Make a cover for two live terminals on the deck of a pulse-coil trolley. Datum: deck top, midway between the terminals, with y to the rear.

Bolt heads at x = ±28, y = 0 reach 32.9 mm high, or about 36 mm with cable lugs under them, at 2,000 V; keep at least 6 mm of air to them. An insulating block with a cable clamp fills the front, 144 mm wide and up to 40.8 mm high, between y = -67 and -47. The cover must close round it so that a 12 mm finger can't pass. Behind, it meets a panel face at y = 36, over an opening 118 x 28 mm. A frame lip stands at y = -75.

The deck has M4 threads at x = ±82, y = 8.5 and -47.5. An earth wire will be attached inside, since a flash could put the whole 4 kJ bank into the cover. Removal must need a tool. There is a stray pulsed field, and occasional water. Build rate: 40 a year.

A flash has to go to earth, so the cover is metal. I choose 2 mm stainless 304: it takes a welded stud, needs no paint in the wet, and is hardly magnetic, so the stray field barely attracts it. At this volume it is laser-cut and bent.

The shape is a plain channel with two feet, 152 mm wide, 45 high and 109 long. Its inside is 148 x 43 mm. That leaves 7 mm of air over the bolt heads with lugs fitted, 2 mm beside the block and about 2 mm over the clamp's highest point. It reaches from y = -74 to 35, so 1 mm remains to the lip and to the panel. Block and panel close the ends, which saves end walls and their corner welds.

All four bends have the same 2 mm inside radius. The 12 mm feet carry four 4.5 mm holes. Each hole's edge is less than 2 mm from the bend, so I drill them after bending to keep them round and in place.

The model, in build123d:

```python
"""Guard. The origin is on the deck at the guard's mid-length, which is y = -19.5 from the brief's datum."""

from build123d import *

CLEAR = {4: 4.5, 5: 5.5, 6: 7.5, 8: 9, 10: 11}  # clearance hole for each M size; the guard uses M4
GUARD_W, GUARD_L, GUARD_H, GUARD_T, GUARD_R, GUARD_FOOT = 152, 109, 45, 2, 2, 12
GUARD_SCREW_X, GUARD_SCREW_PITCH = 82, 56
SIDES = (-1, 1)


def corners(x, y, middle=0):
    return [(i * x, middle + j * y) for j in SIDES for i in SIDES]


wall, toe, low, high = (GUARD_W - GUARD_T) / 2, GUARD_W / 2 + GUARD_FOOT, GUARD_T / 2, GUARD_H - GUARD_T / 2
with BuildPart() as guard:
    with BuildLine(Plane.XZ):
        FilletPolyline((-toe, low), (-wall, low), (-wall, high), (wall, high), (wall, low), (toe, low), radius=GUARD_R + GUARD_T / 2)
    with BuildSketch(Plane.YZ.offset(-toe)):
        Rectangle(GUARD_L, GUARD_T, align=(Align.CENTER, Align.MIN))
    sweep()
    with Locations(*corners(GUARD_SCREW_X, GUARD_SCREW_PITCH / 2)):
        Hole(CLEAR[4] / 2)

result = guard.part
```
